- Job: closes the payload opening in the back of a drone's body; opened by hand before every flight, without tools.
- Opening, with x from its front edge and y from the centreline: 168.2 long and 161.2 wide, corners about R2.6, with a 5.6 mm ledge 1.35 mm under the outer skin.
- The body's skin there is an arc of R5400 that falls aft, from 6° at the front to 8° at the rear. The hatch must lie flush with it.
- The body holds four disc magnets, ø6 × 3, at x 22.6 and 145.6, y ±70. Their faces lie 6.5 mm under the skin, in round pockets of ø9.8.
- A finger reaches under the starboard edge at x 123.6.
- Air suction at 23 m/s: about 9 N over the whole hatch.
- Full sun, -10 to 40 °C. 40 a year.

The hatch continues a curved skin, so I print it in PA12 powder from the same curve and paint it. A flat sheet would stand off the ledge.

It measures 167 × 160 mm, which leaves a 0.6 mm gap all round. The skin is 1.2 mm, so it sits flush on the ledge with 0.15 mm to spare. Two ribs run lengthwise at a third of the half width and stop 12 mm short of each end, clear of the ledge. Two cross ribs, 144 mm long, run over their ends, clear of the ledge and of the walls round the body's magnet pockets. All four are 1.2 mm thick and 8 mm deep.

Without the cross ribs the suction bows the bare skin up by about 5 mm between the magnets, 140 mm apart, and the front edge can catch the air. A cross rib with 24 mm of skin has a second moment of area of 207 mm⁴. Half the suction, 4.5 N, bows it by 5 × 4.5 × 140³ / (384 × 1700 × 207) = 0.5 mm. Between the cross ribs, 142 mm apart, the lengthwise ribs and the skin have 495 mm⁴ together, and the middle rises by another 5 × 9 × 142³ / (384 × 1700 × 495) = 0.4 mm; with lengthwise ribs only 4 mm deep that would be 2 mm. Hot sun softens PA12 to about 1000 N/mm²: the front and rear edges then bow by 0.8 mm, still under 1 mm, and the middle by 1.5 mm in a smooth curve.

Four bosses of ø8.6 reach down to the body's magnets, each with a ø6.3 pocket for a magnet of its own. They enter the ø9.8 pockets with 0.6 mm all round, the same play as at the hatch's edge. Suction asks about 2.3 N of each magnet pair; the real pull is to be tested. The edge stays plain, because the finger's room is in the body.

The part in build123d (millimetres):

```python
"""Cargo hatch, where it sits in the drone.

x runs aft, with the opening's front edge at 229.4; y to starboard from the centreline; z up from the floor.
"""

import functools
import math
from build123d import *

CUT, KEEP = Mode.SUBTRACT, Mode.INTERSECT
BOTTOM = (Align.CENTER, Align.CENTER, Align.MIN)
SIDES = (-1, 1)  # port, starboard
POD_Z = 107
POD_NOSE = -266
POD_HALF = 114
POD_EDGE = 30
POD_BACK = ((46, 35), (245, 9), (1100, -5), (5400, -12))
POD_BELLY = ((46, 32), (320, 8), (1450, -7.5), (3500, -15))
POD_WALL = 1.2
LIP = 8
POD_JOINTS = (80, 438)  # three bonded prints that fit the printer
CARGO_HATCH = (230, 397, 80, 6)
HATCH_GAP = 0.6
MAGNET_H = 3
MAGNET_IN = (22, 10)
MAGNET_PLAY = 0.3
PLY = 3
TAB = 24
STOP = (132, 24)
STOP_TABS = (-48, 0, 48)
RIB = 1.2
RIB_DEPTH = 8  # under the skin


def sin(degrees):
    return math.sin(math.radians(degrees))


def cos(degrees):
    return math.cos(math.radians(degrees))


def posts(places, diameter, z, mode=Mode.ADD):
    """Upright bosses, or holes, between two heights."""
    with Locations(*[(x, y, min(z)) for x, y in places]):
        Cylinder(diameter / 2, abs(z[1] - z[0]), align=BOTTOM, mode=mode)


class Side:
    """The back (1) or belly (-1) of an aerofoil: tangent arcs that start upright at its nose."""

    def __init__(self, x, z, table, way):
        self.way, self.arcs, slope = way, [], 90
        for radius, end in table:
            cx, cz = x + radius * sin(slope), z - way * radius * cos(slope)
            self.arcs.append((cx, cz, radius, slope, end))
            x, z, slope = cx - radius * sin(end), cz + way * radius * cos(end), end
        self.last = z

    def height(self, x, inset=0):
        cx, cz, radius, _, _ = next(a for a in self.arcs if x <= a[0] - (a[2] - inset) * sin(a[4]))
        return cz + self.way * math.sqrt((radius - inset) ** 2 - (x - cx) ** 2)

    def draw(self, end, inset=0):
        """Draws the arcs as far as x = end, so far under the skin, and returns their last point."""
        for cx, cz, radius, start, stop in self.arcs:
            r = radius - inset
            stop = max(stop, math.degrees(math.asin(max(-1, (cx - end) / r))))
            points = [(cx - r * sin(slope), cz + self.way * r * cos(slope)) for slope in (start, (start + stop) / 2, stop)]
            ThreePointArc(*points)
            if points[-1][0] > end - 1e-6:
                break
        return points[-1]


POD_SIDES = {-1: Side(POD_NOSE, POD_Z, POD_BELLY, -1), 1: Side(POD_NOSE, POD_Z, POD_BACK, 1)}


def pod_z(x, way, inset=0):
    return POD_SIDES[way].height(x, inset)


@functools.cache
def pod_body(inset):
    """The pod from the nose to just past its rear joint, so far under the skin."""
    end = POD_JOINTS[1] + 2 * LIP
    with BuildPart() as pod:
        with BuildSketch(Plane.XZ):
            with BuildLine():
                Line(*[side.draw(end, inset) for side in POD_SIDES.values()])
            make_face()
        extrude(amount=POD_HALF - inset, both=True)
        fillet(pod.edges().filter_by(GeomType.CIRCLE), POD_EDGE - inset)
    return pod.part


def hatch_prism(hatch, grow):
    x0, x1, half, _ = hatch
    with BuildPart() as prism:
        with BuildSketch(Plane.XY.offset(POD_Z + 9)):
            with Locations(((x0 + x1) / 2, 0)):
                RectangleRounded(x1 - x0 + 2 * grow, 2 * (half + grow), 2 + abs(grow))
        extrude(amount=POD_Z)
    return prism.part


def magnet_seats(hatch):
    """Where a hatch's magnets meet those of the pod, and their diameter."""
    x0, x1, half, d = hatch
    return [(x, side * (half - MAGNET_IN[1]), round(pod_z(x, 1) - 3.5 - d / 2, 1), d) for x in (x0 + MAGNET_IN[0], x1 - MAGNET_IN[0]) for side in SIDES if d]


def make_battery_stop():
    """Another piece of the drone, a wall that stops the batteries; the hatch doesn't use it."""
    with BuildPart() as stop:
        with BuildSketch() as outline:
            Rectangle(*STOP, align=(Align.CENTER, Align.MIN))
            fillet(outline.vertices().group_by(Axis.Y)[-1], 6)
            with Locations(*[(y, 0) for y in STOP_TABS]):
                Rectangle(TAB, 2 * PLY)
        extrude(amount=PLY)
    return stop.part


def way(frame, *local):
    return [round(b - a, 3) for a, b in zip(frame.position, (frame * Pos(*local)).position)]


stop = make_battery_stop()
body = pod_body
hatch = CARGO_HATCH

x0, x1, half, _ = hatch
outline = (x0 + HATCH_GAP * (x0 == POD_JOINTS[1]), *hatch[1:])
with BuildPart() as room:
    add(body(POD_WALL))
    for y in (-half / 3, half / 3):
        add(Solid.make_box(x1 - x0 - 24, RIB, 250, Plane((x0 + 12, y - RIB / 2, 0))) - body(POD_WALL + RIB_DEPTH), mode=CUT)
    for x in (x0 + 12, x1 - 12 - RIB):  # cross ribs hold the front and rear edges down against suction
        add(Solid.make_box(RIB, 2 * half - 16, 250, Plane((x, 8 - half, 0))) - body(POD_WALL + RIB_DEPTH), mode=CUT)
    for x, y, z, d in magnet_seats(hatch):
        posts([(x, y)], d + 2.6, (z, 250), CUT)
with BuildPart() as panel:
    add(body(0))
    add(hatch_prism(outline, 0), mode=KEEP)
    add(room.part, mode=CUT)
    for x, y, z, d in magnet_seats(hatch):
        posts([(x, y)], d + MAGNET_PLAY, (z, z + MAGNET_H), CUT)

result = panel.part
```
